An epoxy plug closes the back of a 15 kV connector, and this metal piece, cast into its rear face, lets a 14 mm hexagon key turn the plug at 30 N·m and lets a conductive cap snap on and earth the piece. From the plug's rear face, the cap needs a 24 mm neck 2 mm long, then a 26 mm head that ends at 4 mm; the plug is 48.7 mm across there. A live insert lies 20 mm below the face and may see 95 kV against this piece, and the shop needs 20,000 a year.

The buried foot has to hold the torque and stay away from the live insert. At 9 mm deep it leaves 11 mm of epoxy, 8.6 kV/mm on average at 95 kV. Its inner edge has a 3 mm radius, since a sharp edge there would crowd the field.

The foot is 32 mm across, with a knurl, not drawn, on the 6 mm beyond the radius. At 30 N·m the epoxy sees 30,000 / (π × 32 × 6 × 16) = 3.1 MPa.

The key socket is 14.1 mm across flats and 10 mm deep. It starts in the snap head and stops 3 mm short of the buried face, so it stays closed against the resin. A 1 mm chamfer on the head spreads the cap as it is pushed on.

Soft aluminium suits cold heading: foot, head and socket are formed from wire, then the snap groove and knurl are rolled.

The part in CadQuery (millimetres):

```python
"""Drive insert. Takes the key that turns the plug, and is the capacitive test point; its head stands proud of the body, and the cap snaps behind it.

z = 0 is the foot's buried face; the plug's rear face is at z = 9, and the head points to +Z.
"""

import math

import cadquery as cq

KEY_PLAY = 0.1  # of each socket over its ISO 2936 hexagon key
DRIVE_D, DRIVE_L, DRIVE_R, DRIVE_KEY, DRIVE_KEY_DEPTH = 32, 9, 3, 14 + KEY_PLAY, 10
SNAP_D, SNAP_H, SNAP_LEAD, SNAP_NECK_D, SNAP_NECK_W = 26, 4, 1, 24, 2


def drive_skin():
    foot, neck, head = DRIVE_D / 2, SNAP_NECK_D / 2, SNAP_D / 2
    catch, top = DRIVE_L + SNAP_NECK_W, DRIVE_L + SNAP_H
    return (
        cq.Workplane("XZ")
        .lineTo(foot - DRIVE_R, 0)
        .tangentArcPoint((foot, DRIVE_R), relative=False)
        .lineTo(foot, DRIVE_L)
        .lineTo(neck, DRIVE_L)
        .lineTo(neck, catch)
        .lineTo(head, catch)
        .lineTo(head, top - SNAP_LEAD)
        .lineTo(head - SNAP_LEAD, top)
        .lineTo(0, top)
        .close()
        .revolve(360, (0, 0, 0), (0, 1, 0))
    )


key_socket = (
    cq.Workplane("XY", origin=(0, 0, DRIVE_L + SNAP_H))
    .polygon(6, DRIVE_KEY / math.cos(math.pi / 6))
    .extrude(-DRIVE_KEY_DEPTH)
)
drive = drive_skin().cut(key_socket)

result = drive
```
